Needed 20,000 times a year, this is the rear cover of a splashed outdoor motor, and its flat back is the datum. Ahead are a 53 mm stator stack from 16 mm on and a 49.6 mm circuit board from 4.9 to 6.5 mm, notched 7.4 mm wide round the M3 screws; a 22 × 7 mm bearing runs from 4.5 mm behind the back to 2.5 mm ahead, must slide lengthwise, carries 750 N sideways, and is pushed forward by a 21.6 mm wave spring 3 mm high. Three M3 screws on a 49 mm circle reach 5 mm past the stack's end, a lead leaves midway between two of them, 18.9 mm from the axis, and its 13.7 × 10.2 mm plug must pass through ahead of the rubber seal that then fills the opening, and an M4 earthing screw, 23.8 mm from the axis, seats 8 mm behind the back and reaches 6.8 mm in.

The cover has to locate a bearing and a stack on one axis and keep water out behind the shaft. A380 die casting gives the shape; the 53.02 mm spigot and the 22.02 mm bearing seat are then turned in one holding. The bearing has 0.02 mm of play, so the spring can move it.

Bearing and spring sit in a closed pocket that stands 10 mm out of the back, with a 1.7 mm end wall. No shaft seal is needed there.

The room inside is 51.2 mm wide at the stack and tapers by 2 degrees a side, which still leaves 0.4 mm round the board. Bosses for the M3 screws stand in from the wall and are threaded 6.5 mm deep. The lead's window is 15 × 10.6 mm at the back and narrows to 14.8 × 10.4 mm inside, just enough for the plug. The lead's rubber seal then closes it, pinched between floor and board. A separate boss brings the earthing thread out to its seat, with 7.8 mm of thread.

CAD program (OpenSCAD, mm):

```openscad
// Rear cup.

$fn = 192;

BODY_D = 56;
FRONT_CUP_L = 25;
BAND_L = 12;  // bare stack between the cups
REAR_CUP_L = 26;
CUP_EDGE_R = 2;
CUP_FLOOR = 2.5;
REAR_ROOM_D = 51.2;
OUTER_DRAFT = 1;  // of the castings
INNER_DRAFT = 2.5;
REAR_DRAFT = 2;
CAST_R = 1;
POCKET_FLOOR_R = 0.7;
STOCK = 0.5;  // on faces that are turned
LEAD_IN = 0.4;  // chamfer of seats and shaft ends
SPIGOT_PLAY = 0.02;
HUB_RELIEF_D = 18;  // clears the bearing's inner ring
REAR_BOSS_D = 25.5;  // the rear bearing's closed pocket
REAR_BOSS_H = 10;
REAR_BOSS_FLOOR = 1.7;
MOUNT_D = 4;
MOUNT_PITCH = 0.7;
MOUNT_BOSS_D = 7.4;
TIE_PCD = 49;
TIE_COUNT = 3;
TIE_ANGLE = 60;
TIE_D = 3;
TIE_PITCH = 0.5;
TIE_BOSS_D = 5.4;
TIE_THREAD_L = 6.5;
TIE_DRILL_L = 8.5;
BOND_R = 23.8;
BOND_ANGLE = -36;
BOND_BOSS_H = 8;
BOND_THREAD_L = 7.8;
BOND_DRILL_L = 8.9;
BEARING_D = 22;
BEARING_W = 7;
SLIDE_PLAY = 0.02;
WAVE_H = 3;
STATOR_D = 53;
SHEET_T = 0.5;  // stator and rotor packs are gauged under the press, and held to their length within 0.25 by a sheet more or less
SHEETS = 60;
LEAD_R = 18.9;  // where it leaves the rear cup
WINDOW_W = 10.6;  // in the rear cup's floor; the plug passes through it
WINDOW_L = 15;
WINDOW_INNER_R = 1.2;
WINDOW_OUTER_R = 4;
STACK_L = SHEETS * SHEET_T;
BODY_L = FRONT_CUP_L + BAND_L + REAR_CUP_L;
STACK_FRONT = -17;
STACK_REAR = STACK_FRONT - STACK_L;
REAR_SHOULDER = BODY_L + STACK_REAR;  // above the rear cup's back
WAVE_SEAT = CUP_FLOOR - BEARING_W - WAVE_H;  // from the rear cup's back
eps = 0.01;

function polar(radius, degrees) = radius * [cos(degrees), sin(degrees)];

// Points of an arc, without its last one.
function arc(centre, radius, from, to, n) =
    [for (i = [0 : n - 1]) centre + polar(radius, from + (to - from) * i / n)];

// The arc that rounds corner p between its neighbours a and b.
function rounded(a, p, b, radius, n = 16) =
    let (
        u = (a - p) / norm(a - p),
        v = (b - p) / norm(b - p),
        half = acos(u * v) / 2,
        centre = p + (u + v) / norm(u + v) * radius / sin(half),
        start = p + u * radius / tan(half) - centre,
        from = atan2(start[1], start[0]),
        turn = -sign(cross(u, v)) * (180 - 2 * half)
    )
    [for (i = [0 : n]) centre + polar(radius, from + turn * i / n)];

// A blind hole from z = 0 toward +z, which ends in the drill's point.
module drilled(diameter, depth, point) {
    rotate_extrude()
        polygon([
            [0, -eps], [diameter / 2, -eps], [diameter / 2, depth],
            [0, depth + diameter / 2 / tan(point / 2)]
        ]);
}

module tie_places() {
    for (k = [0 : TIE_COUNT - 1])
        rotate(TIE_ANGLE + k * 360 / TIE_COUNT)
            translate([TIE_PCD / 2, 0, 0])
                children();
}

// A cup's hollow in plan, with the bosses of the tie screws standing in from its wall;
// inset moves the whole outline inward.
function cup_room(diameter, boss_d, inset) =
    let (
        r = 2 * CAST_R,
        place = TIE_PCD / 2,
        reach = diameter / 2 - r,
        gap = boss_d / 2 + r,
        phi = acos((place * place + reach * reach - gap * gap) / (2 * place * reach)),
        beta = atan2(reach * sin(phi), place - reach * cos(phi)),
        pitch = 360 / TIE_COUNT
    )
    [for (k = [0 : TIE_COUNT - 1])
        let (t = TIE_ANGLE + k * pitch)
        each concat(
            arc(polar(reach, t - phi), r - inset, t - phi, t + beta, 20),
            arc(polar(place, t), boss_d / 2 + inset, t + 180 + beta, t + 180 - beta, 40),
            arc(polar(reach, t + phi), r - inset, t - beta, t + phi, 20),
            arc([0, 0], diameter / 2 - inset, t + phi, t + pitch - phi, 56)
        )
    ];

// The hollow below the stack, with draft and a rounded floor edge.
module drafted_room() {
    top = REAR_SHOULDER + STOCK;
    foot = (top - CUP_FLOOR) * tan(REAR_DRAFT);
    wall = concat(
        [[0, top]],
        rounded([0, top], [foot, CUP_FLOOR], [foot + 1, CUP_FLOOR], STOCK, 12)
    );  // (inset, z)
    rings = [for (w = wall) [for (p = cup_room(REAR_ROOM_D, TIE_BOSS_D, w[0])) [p[0], p[1], w[1]]]];
    n = len(rings[0]);
    last = len(rings) - 1;
    polyhedron(
        points = [for (ring = rings) each ring],
        faces = concat(
            [[for (i = [n - 1 : -1 : 0]) i]],
            [for (k = [0 : last - 1], i = [0 : n - 1])
                let (j = (i + 1) % n)
                [k * n + i, k * n + j, (k + 1) * n + j, (k + 1) * n + i]],
            [[for (i = [0 : n - 1]) last * n + i]]
        ),
        convexity = 6
    );
}

// The seat of the stack, open toward the rim.
module spigot() {
    seat = (STATOR_D + SPIGOT_PLAY) / 2;
    rotate_extrude()
        polygon([
            [0, REAR_SHOULDER], [seat, REAR_SHOULDER], [seat, REAR_CUP_L - LEAD_IN],
            [seat + LEAD_IN, REAR_CUP_L], [seat + LEAD_IN, REAR_CUP_L + 1], [0, REAR_CUP_L + 1]
        ]);
}

// The lead's opening in the rear cup, narrower toward +z.
module lead_window() {
    inner = LEAD_R - WINDOW_W / 2;
    outer = LEAD_R + WINDOW_W / 2;
    half = WINDOW_L / 2;
    height = CUP_FLOOR + STOCK;
    hull()
        for (side = [-1, 1], c = [[inner + WINDOW_INNER_R, WINDOW_INNER_R], [outer - WINDOW_OUTER_R, WINDOW_OUTER_R]])
            translate([c[0], side * (half - c[1]), -eps])
                cylinder(
                    r1 = c[1] + eps * tan(INNER_DRAFT),
                    r2 = c[1] - height * tan(INNER_DRAFT),
                    h = height + eps
                );
}

// Its back is z = 0, and it opens toward +z.
module outside() {
    back_r = BODY_D / 2 - REAR_CUP_L * tan(OUTER_DRAFT);
    boss = REAR_BOSS_D / 2;
    p = [
        [0, -REAR_BOSS_H], [boss - REAR_BOSS_H * tan(REAR_DRAFT), -REAR_BOSS_H], [boss, 0],
        [back_r, 0], [BODY_D / 2, REAR_CUP_L], [0, REAR_CUP_L]
    ];
    rotate_extrude()
        polygon(concat(
            [p[0]],
            rounded(p[0], p[1], p[2], CAST_R),
            rounded(p[1], p[2], p[3], POCKET_FLOOR_R),
            rounded(p[2], p[3], p[4], CUP_EDGE_R),
            [p[4], p[5]]
        ));
}

// The rear bearing's bore from the cup's floor to the wave spring's seat, and the hub's relief below it.
module rear_seat() {
    bore = (BEARING_D + SLIDE_PLAY) / 2;
    floor_z = REAR_BOSS_FLOOR - REAR_BOSS_H;
    relief = HUB_RELIEF_D / 2 - 1;
    relief_top = HUB_RELIEF_D / 2 - 0.6;
    seat_r = relief + (relief_top - relief) * (WAVE_SEAT - floor_z) / (WAVE_SEAT + STOCK - floor_z);
    rotate_extrude()
        polygon([
            [0, floor_z], [relief, floor_z], [seat_r, WAVE_SEAT],
            [bore, WAVE_SEAT], [bore, CUP_FLOOR - LEAD_IN], [bore + LEAD_IN, CUP_FLOOR],
            [bore + LEAD_IN, CUP_FLOOR + eps], [0, CUP_FLOOR + eps]
        ]);
}

difference() {
    union() {
        outside();
        // boss of the bonding screw
        rotate(BOND_ANGLE)
            translate([BOND_R, 0, -BOND_BOSS_H])
                cylinder(
                    r1 = MOUNT_BOSS_D / 2 - (CUP_EDGE_R + BOND_BOSS_H) * tan(OUTER_DRAFT),
                    r2 = MOUNT_BOSS_D / 2,
                    h = CUP_EDGE_R + BOND_BOSS_H
                );
    }
    drafted_room();
    lead_window();
    spigot();
    rear_seat();  // sliding seat of a 608 bearing
    translate([0, 0, REAR_SHOULDER])
        tie_places() {
            translate([0, 0, -TIE_THREAD_L])
                cylinder(d = TIE_D, h = TIE_THREAD_L + eps);  // M3
            rotate([180, 0, 0])
                drilled(TIE_D - TIE_PITCH, TIE_DRILL_L, 140);
        }
    rotate(BOND_ANGLE)
        translate([BOND_R, 0, -BOND_BOSS_H]) {
            translate([0, 0, -eps])
                cylinder(d = MOUNT_D, h = BOND_THREAD_L + eps);  // M4
            drilled(MOUNT_D - MOUNT_PITCH, BOND_DRILL_L, 140);
        }
}
```
